A wheeled competition robot needs a floor that carries its battery and keeps the frame square. From the chassis centre, x forward, two side rails rest on it with flanges at y = ±250 to ±274, and two outer rails end on its rear corners, at x = -404, with flanges at y = ±319 to ±343; 4.8 mm fasteners stand at y = ±265, every 79 mm from x = -316 to 79. Below its rear edge runs a 686 mm wide rail flange, its inside bend ending at x = -404 and its front edge at x = -386, with 4.8 mm fasteners at x = -395, y = ±60 and ±170, and M5 at ±265 and ±328. The 5.8 kg battery, 76 x 181 mm, stands at x = -346 and sees 5 g; a 25 mm strap holds it across its width, a 20 mm lifting sling runs under its length, and M5 posts stand at x = -346 ±26, y = ±103. Legs 25.4 mm square slide through at x = -173, y = ±237. Keep clear ahead of x = 100. Two a year.

The floor has to tie five rails together and hold a battery that pushes with 5.8 × 9.81 × 5 = 284 N in a hit. One flat sheet does both, so it is 3 mm 6061-T6, cut by laser with every hole in the same run.

It is 548 mm wide, flush with the side flanges, and ends at x = 95. At the rear a strip 24 mm deep widens to 686 mm, to reach the outer corner bolts. It starts at x = -404, clear of the rear rail's bend.

Eleven rounded windows take out weight and leave webs of 15 to 25 mm. The plate stays whole beneath the battery except for slots: two of 5 x 30 mm for the strap, close against its sides, and one of 26 x 189 mm in which the sling lies, so that the battery stands flat. The rear rail's flange covers 3 mm of the rear strap slot from below. The 2 mm left still passes the strap, which is 1.2 mm thick. Drawn tight, the strap clears the flange by 0.8 mm and turns under the plate round the inner edges of both slots, at x = -384 and -308. The laser leaves these sharp, so they must be rounded on the underside so that they don't chafe the webbing. The leg openings are 28.4 mm square, 1.5 mm clear all round.

The part in CadQuery (millimetres):

```python
"""Belly pan."""

import cadquery as cq

TUBE = 25.4
SHEET = 3
BEND_R = 3
RIVET_HOLE = 4.9
CLEAR = {3: 3.4, 4: 4.5, 5: 5.5, 6: 6.6, 8: 8.4}
FRAME_L, FRAME_W, FLANGE, FLANGE_HOLE = 820, 686, 24, 15
RAIL_L = FRAME_L - 2 * (SHEET + BEND_R)
INNER_Y, OUTER_Y = 250, FRAME_W / 2
RAIL_PITCH = 79
CORNER_X = FRAME_L / 2 - FLANGE_HOLE
FLANGE_XS = [k * RAIL_PITCH for k in range(-5, 6)]
FLANGE_YS = (INNER_Y + FLANGE_HOLE, OUTER_Y - FLANGE_HOLE)
PAN_FRONT = 95
PAN_RIVETS = [(x, s * FLANGE_YS[0]) for x in FLANGE_XS[1:7] for s in (1, -1)]
REAR_RIVET_YS = (-170, -60, 60, 170)
PAN_WINDOWS = [(x, y, l, w) for x, l in ((-235, 80), (-115, 120), (20, 110)) for y, w in ((-125, 150), (0, 70), (125, 150))] + [(-335, s * 185, 70, 110) for s in (1, -1)]
LEG_XS = {"Front": 114, "Rear": -173}
LEG_CHANNEL = 25.9
LEG_Y = INNER_Y - LEG_CHANNEL / 2
BATTERY_X, BATTERY = -346, (76, 181, 167)
BATTERY_POSTS = [(BATTERY_X + u, v) for u in (-26, 26) for v in (-103, 103)]
STRAP_W = 25
BATTERY_PLAY = 3
HANDLE_W = 20


def punch(body, spots, d):
    """Round holes in the sheet."""
    return body.cut(cq.Workplane("XY").pushPoints(spots).circle(d / 2).extrude(SHEET))


def windows(body, rows, r):
    """Rounded windows (x, y, length, width) in the sheet."""
    for x, y, length, width in rows:
        window = cq.Workplane("XY", origin=(x, y, 0)).rect(length, width).extrude(SHEET).edges("|Z").fillet(r)
        body = body.cut(window)
    return body


rear, side, strip = -RAIL_L / 2, INNER_Y + FLANGE, FLANGE - RAIL_L / 2
half = [(rear, OUTER_Y), (strip, OUTER_Y), (strip, side), (PAN_FRONT, side)]
pan = (
    cq.Workplane("XY")
    .polyline([(x, -y) for x, y in half] + half[::-1])
    .close()
    .extrude(SHEET)
    .edges("|Z")
    .fillet(3)
)
pan = windows(pan, PAN_WINDOWS, 12)
pan = windows(pan, [(LEG_XS["Rear"], s * LEG_Y, TUBE + 3, TUBE + 3) for s in (1, -1)], 2)
pan = windows(pan, [(BATTERY_X + s * (BATTERY[0] + 5) / 2, 0, 5, STRAP_W + 5) for s in (1, -1)] + [(BATTERY_X, 0, HANDLE_W + 6, BATTERY[1] + 2 * BATTERY_PLAY + 2)], 2)
pan = punch(pan, PAN_RIVETS + [(-CORNER_X, y) for y in REAR_RIVET_YS], RIVET_HOLE)
pan = punch(pan, BATTERY_POSTS + [(-CORNER_X, s * y) for y in FLANGE_YS for s in (1, -1)], CLEAR[5])

result = pan
```
